The cast leg of a measuring bridge, and the cables and air tubes that climb it, need a smooth outer cover. Measure from the middle of the leg's foot, with y 0 at four M4 seats on the leg's outer side: two at x ±100, 10 mm up, and two at x ±45, 863 mm up. The foot is 330 mm long; the leg tapers from 250 mm to 100 mm, with a cast head 168 mm wide and 18 mm thick under a beam at 874 mm. Six lines up to 6 mm thick come up in front of the foot at x -240 to -204, then cross to the leg's middle, reaching 11 mm outside the seats. An inner half, which copies your rim, meets this one 124 mm behind the seats. Fixed covers pass 8 mm below the foot. From 52 mm below the beam upward, the cover of the beam's end surrounds yours with a notch from x -102 to 98, which runs from 19.5 mm outside the seats to that cover's open rim, 59.5 mm behind them. A 12 mm plug snaps into your cover's front, 15 mm up and 74.5 mm behind the seats. The cover takes only knocks; 300 a year.

At 870 mm high and 300 a year, an injection mould would not pay. I vacuum-form the cover in 2.5 mm ABS over a simple tool, then trim, drill and paint it. The sides lean 3° to release, and the crown's edges are rounded to 9 mm so that the sheet does not thin to nothing there.

The outline follows the leg, about 185 mm wide at the top, but the foot grows a long toe. The lines rise 204 to 240 mm in front of the leg's middle, so the cover reaches 324 mm forward and 205 mm back. Above the foot its back side runs straight. A bowed side would lean in more steeply at the top to pass the notch, and would clear the leg's cast head by only 0.4 mm, less than the casting's tolerance. The straight one clears the head by 2 mm and the notch by 1.7 mm.

Four 15 mm posts hold the crown off the leg. The lines need 11 mm of that, which leaves 4 mm, but only 2 mm where they cross behind the crease. The rim stops 0.25 mm short of the seam, the top 4 mm below the beam, and the lower edge level with the foot, 8 mm over the fixed covers. A crease runs down the crown, and the toe has a 12 mm hole for a plug.

The part in FreeCAD (millimetres):

```python
"""Outer leg cover. The underside of the leg's foot lies at z 78, and the four seats at y -74.5."""

import math
import FreeCAD as App
import Part
from FreeCAD import Vector

GUIDE_Z = 730
NECK_Z = 78
BEAM_Z = 1682
LEG_TOP = BEAM_Z - GUIDE_Z
FLANGE_T = 18
SHELL, SHELL_DRAFT, SHELL_PAST = 2.5, 3, 15
LEG_COVER = [(-328, 40, 20), (-320, 112, 20), (-168, 198, 12), (-95, 990, 20), (91, 990, 20), (168, 195, 12), (200, 138, 40), (208, 40, 20)]  # the back runs straight up between the cast head and the notch
LEG_SEAM, LEG_OUTER, LEG_CREASE_X, LEG_POSTS = 50, -92, -80, 15
TOE_PLUG_Z, TOE_PLUG_D = 93, 12
CLEARANCE = {3: 3.4, 4: 4.5, 5: 5.5, 6: 6.6, 8: 9}
X, Y, Z = Vector(1, 0, 0), Vector(0, 1, 0), Vector(0, 0, 1)


def sin(degrees):
    return math.sin(math.radians(degrees))


def cos(degrees):
    return math.cos(math.radians(degrees))


def tan(degrees):
    return math.tan(math.radians(degrees))


def block(x, y, z):
    """A box between these limits."""
    return Part.makeBox(x[1] - x[0], y[1] - y[0], z[1] - z[0], Vector(x[0], y[0], z[0]))


def shifted(corners, by):
    """The corners (u, v, radius) of a closed line moved to its left."""
    points = [Vector(u, v, 0) for u, v, _ in corners]
    out = []
    for k, point in enumerate(points):
        before = (point - points[k - 1]).normalize()
        after = (points[(k + 1) % len(points)] - point).normalize()
        turn = before.cross(after).z
        moved = point + (after - before) * (by / turn)
        r = corners[k][2]
        out.append((moved, r - math.copysign(1, turn) * by if r else 0))
    return out


def outline(corners, inset=0):
    """A wire through corners (u, v, radius), whose sides are moved inward by inset."""
    area = sum(a[0] * b[1] - a[1] * b[0] for a, b in zip(corners, corners[1:] + corners[:1]))
    corners = shifted(corners if area > 0 else corners[::-1], inset)
    points, arcs, ends = [c[0] for c in corners], [], []
    for k, (point, r) in enumerate(corners):
        back = (points[k - 1] - point).normalize()
        on = (points[(k + 1) % len(points)] - point).normalize()
        half = back.getAngle(on) / 2
        start = point + back * (r / math.tan(half))
        end = point + on * (r / math.tan(half))
        ends.append((start, end))
        if r:
            middle = point + (back + on).normalize() * (r / math.sin(half) - r)
            arcs.append([Part.Arc(start, middle, end).toShape()])
        else:
            arcs.append([])
    edges = []
    for k, arc in enumerate(arcs):
        edges.append(Part.LineSegment(ends[k - 1][1], ends[k][0]).toShape())
        edges.extend(arc)
    return Part.Wire(edges)


def dome(corners, depth, edge, wall=0):
    """A drafted body that stands on the seam, with its crown's edge rounded; wall gives the room inside it."""
    sections = []
    for h in (-SHELL_PAST, depth - wall):
        section = outline(corners, wall / cos(SHELL_DRAFT) + h * tan(SHELL_DRAFT))
        section.Placement = App.Placement(Vector(0, LEG_SEAM - h, 0), App.Rotation(X, 90))
        sections.append(section)
    body = Part.makeLoft(sections, True, True)
    crown = LEG_SEAM - depth + wall
    return body.makeFillet(edge - wall, [e for e in body.Edges if abs(e.CenterOfMass.y - crown) < 0.01])


LEG_POST_XZ = [(x * side, z) for x, z in ((100, NECK_Z + FLANGE_T / 2 + 1), (45, LEG_TOP - FLANGE_T / 2 - 2)) for side in (-1, 1)]
OUTER_POSTS = [Vector(x, LEG_OUTER + SHELL + LEG_POSTS, z) for x, z in LEG_POST_XZ]


def leg_form(wall):
    crease = outline([(LEG_CREASE_X - 10, LEG_OUTER - 2, 0), (LEG_CREASE_X + 10, LEG_OUTER - 2, 0), (LEG_CREASE_X, LEG_OUTER + 2, 0)], -wall)
    return dome(LEG_COVER, LEG_SEAM - LEG_OUTER, 9, wall).cut(Part.Face(crease).extrude(Z * (2 * LEG_TOP)))


def toe_plug():
    """On the front of the outer cover's toe."""
    (x0, z0, _), (x1, z1, _) = LEG_COVER[:2]
    out = Vector(z0 - z1, 0, x1 - x0).normalize()
    at = Vector(x0 + (x1 - x0) * (TOE_PLUG_Z - z0) / (z1 - z0), 0, TOE_PLUG_Z) - out * (LEG_SEAM * tan(SHELL_DRAFT))
    return at, out * cos(SHELL_DRAFT) - Y * sin(SHELL_DRAFT)


def make_leg_cover():
    """The outer half of the wide leg's cover, with its foot."""
    cover = leg_form(0).common(block((-400, 400), (-200, LEG_SEAM - 0.25), (NECK_Z, LEG_TOP - 4)))
    cover = cover.cut(leg_form(SHELL))
    holes = [Part.makeCylinder(CLEARANCE[4] / 2, 2 * SHELL, post - Y * (LEG_POSTS - 1), -Y) for post in OUTER_POSTS]
    at, normal = toe_plug()
    holes.append(Part.makeCylinder(TOE_PLUG_D / 2, 2 * SHELL, at + normal * (1 - 2 * SHELL), normal))
    for hole in holes:
        cover = cover.cut(hole)
    return cover


result = make_leg_cover()
Part.show(result)
```
